Three places in a robot's wrist need a short shaft with a bevel wheel at one end and a spur gear at the other. One shaft should serve all three.

Zero is the outer face of the outer bearing, with plus toward the spur gear. Two bearings, 25 × 47 × 12, lie at −12 to 0 and −54 to −42. The spur gear has a 25 bore and fills 0 to 27, with its teeth at 9 to 27. The bevel wheel, also with a 25 bore, bears on the inner bearing at −54; the shortest of the three wheels is 41 long. Both hubs have keyways 8 wide. The bevel teeth push their wheel toward the bearings.

The worst place carries 95 N m at peak, with 4.2 kN on the spur teeth, reversing, in grease. Its bevel teeth take the same torque on a mean radius of 32, with their middle at −94. We build 900 a year.

Everything that sits on this shaft has a 25 bore, so I make it 25 from end to end, with one collar. The collar is 31 in diameter and fills the 30 mm between the bearings. Each bearing is pressed on from its own end until it stops there. The bevel wheel's push then runs through the inner bearing, the collar and the outer bearing into the housing.

The shaft is 127 long, from −96 to 31, which carries it 1 mm past the shortest bevel wheel. A circlip groove at 27 keeps the spur gear on.

The spur load acts about 24 mm outside the bearing's middle: 4.2 × 24 = 101 N m, or 66 MPa in bending. The bevel teeth bend the shaft harder: 95 N m on a radius of 32 mm is 3.0 kN, 46 mm outside the inner bearing's middle, and 3.0 × 46 = 138 N m, or 90 MPa. C45 is ample for that. The 20 mm keys are the hardest-worked feature, with about 210 MPa on their straight flanks at peak.

It is turned, the two keyways are milled, and the seats are ground to a light press fit.

The part in CadQuery (millimetres):

```python
"""Gear shaft."""

import cadquery as cq

LEAD = 0.5  # lead-in chamfer
TIGHT = 0.012  # on a shaft's bearing seat, k5

EAST = (1, 0, 0)
UP = (0, 0, 1)

CROSS_BEARINGS = (84, 126)  # where each of the two starts
SMALL_BEARING = (25, 47, 12)  # 6005
KEY_HIGH = 7
KEY_SUNK = 4
KEY = 8
KEY_SHORT = 20
SHAFT = 25
SHAFT_CLIP = (23.9, 1.3)


def key_seat(d, z):
    """On the floor of a shaft's keyway, with x along the shaft."""
    return cq.Workplane(cq.Plane(origin=(d / 2 - KEY_SUNK, 0, z), xDir=UP, normal=EAST))


GEAR_FACE = CROSS_BEARINGS[1] + SMALL_BEARING[2]
GEAR_END = 27
COLLAR = 31


def gear_shaft(inner_bearing, bevel_seat, bevel_key):
    """A shaft with a collar between two bearings, a bevel gear's seat at one end and a spur gear's at the other."""
    seat, wide = inner_bearing - GEAR_FACE, SMALL_BEARING[2]
    start, end = seat - bevel_seat, GEAR_END + 4

    collar = (
        cq.Workplane("XY", origin=(0, 0, seat + wide))
        .circle(COLLAR / 2)
        .extrude(-wide - (seat + wide))
        .edges("%CIRCLE")
        .chamfer(LEAD)
    )
    clip_groove = (
        cq.Workplane("XY", origin=(0, 0, GEAR_END))
        .circle(SHAFT_CLIP[0] / 2 + 6)
        .circle(SHAFT_CLIP[0] / 2)
        .extrude(SHAFT_CLIP[1])
    )
    shaft = (
        cq.Workplane("XY", origin=(0, 0, start))
        .circle((SHAFT + TIGHT) / 2)
        .extrude(end - start)
        .edges("%CIRCLE")
        .chamfer(LEAD)
        .union(collar)
        .cut(clip_groove)
    )
    for z in (seat - bevel_key, GEAR_END / 2):
        shaft = shaft.cut(key_seat(SHAFT, z).slot2D(KEY_SHORT, KEY).extrude(KEY_HIGH))
    return shaft


result = gear_shaft(CROSS_BEARINGS[0], 42, 27)
```
